Friction alone holds the tilt of a quadcopter's camera, and this disc provides it on each side. The datum is the tilt axis, with x along the lens, in mm.

- Seat: a round recess in an anodised aluminium plate, 23.3 across and 1.0 deep. The disc turns in it and must stand proud.
- Two fixed M2 screws pass through the disc, 8.85 either side of the axis, square to the lens at mid-tilt. Under each head a wave washer, 5 across, presses with 12 N.
- Travel: 20° each way from the middle, with firm ends.
- A soft camera mount fills the middle of the disc. It must not turn in it, and needs room for two screws at x 3.3, 3 either side of the lens line, with heads 3.8 across.
- The two discs together should hold about 0.2 N·m.
- −10 to 40 °C; 3,000 a year.

An aluminium disc in an aluminium seat could gall. Phenolic laminate slides evenly on the anodised face, comes as flat sheet and is quickly routed. At a friction of 0.25, two washers of 12 N with two rubbing faces each, 8.85 mm out, hold 0.106 N·m a disc, so the pair reaches the target.

The disc is 23 mm across, with 0.15 mm of play all round, and 1.5 mm thick, so 0.5 mm stands out of the seat for the washers to press on.

Two curved slots, 2.2 mm wide, let the screws through. Their ends are the stops: the slot's centre line sweeps 19.35° each way, and the 0.1 mm of play at the screw makes up the 20°.

The central hole is 17.3 × 11.6 mm, round at the back and nearly square in front, with 1.5 mm corners, so the soft mount cannot twist. The thinnest web, outside those corners, is about 1.3 mm.

CAD program (CadQuery, mm):

```python
"""Camera disc."""

import math
import cadquery as cq

M2 = 2
M2_CLEAR = 2.2
TILT_SWING = 20
DISC_D = 23
DISC_T = 1.5
DISC_SCREW_R = 8.85
OVAL_R, OVAL_FRONT, OVAL_BACK = 5.8, 3.3, -2.4
OVAL_CORNER = 1.5  # the hole's front is nearly square, and keeps the soft camera mount from turning


def oval():
    """The central hole, which the soft camera mount fills; x points along the lens."""
    front = OVAL_FRONT + OVAL_R
    return (
        cq.Workplane("XY")
        .moveTo(OVAL_BACK, -OVAL_R)
        .lineTo(front, -OVAL_R)
        .lineTo(front, OVAL_R)
        .lineTo(OVAL_BACK, OVAL_R)
        .threePointArc((OVAL_BACK - OVAL_R, 0), (OVAL_BACK, -OVAL_R))
        .close()
        .extrude(DISC_T)
        .edges("|Z and >X")
        .fillet(OVAL_CORNER)
    )


def disc_slots():
    """The tilt screws pass through them, and their ends are the stops."""
    swing = math.radians(TILT_SWING) - (M2_CLEAR - M2) / 2 / DISC_SCREW_R
    s, c = math.sin(swing), math.cos(swing)
    r = M2_CLEAR / 2
    inner, outer = DISC_SCREW_R - r, DISC_SCREW_R + r
    end_x, end_y = DISC_SCREW_R * s + r * c, DISC_SCREW_R * c - r * s
    return (
        cq.Workplane("XY")
        .moveTo(-inner * s, inner * c)
        .threePointArc((0, inner), (inner * s, inner * c))
        .threePointArc((end_x, end_y), (outer * s, outer * c))
        .threePointArc((0, outer), (-outer * s, outer * c))
        .threePointArc((-end_x, end_y), (-inner * s, inner * c))
        .close()
        .extrude(DISC_T)
        .mirror("XZ", union=True)
    )


disc = cq.Workplane("XY").circle(DISC_D / 2).extrude(DISC_T).cut(oval()).cut(disc_slots())

result = disc
```
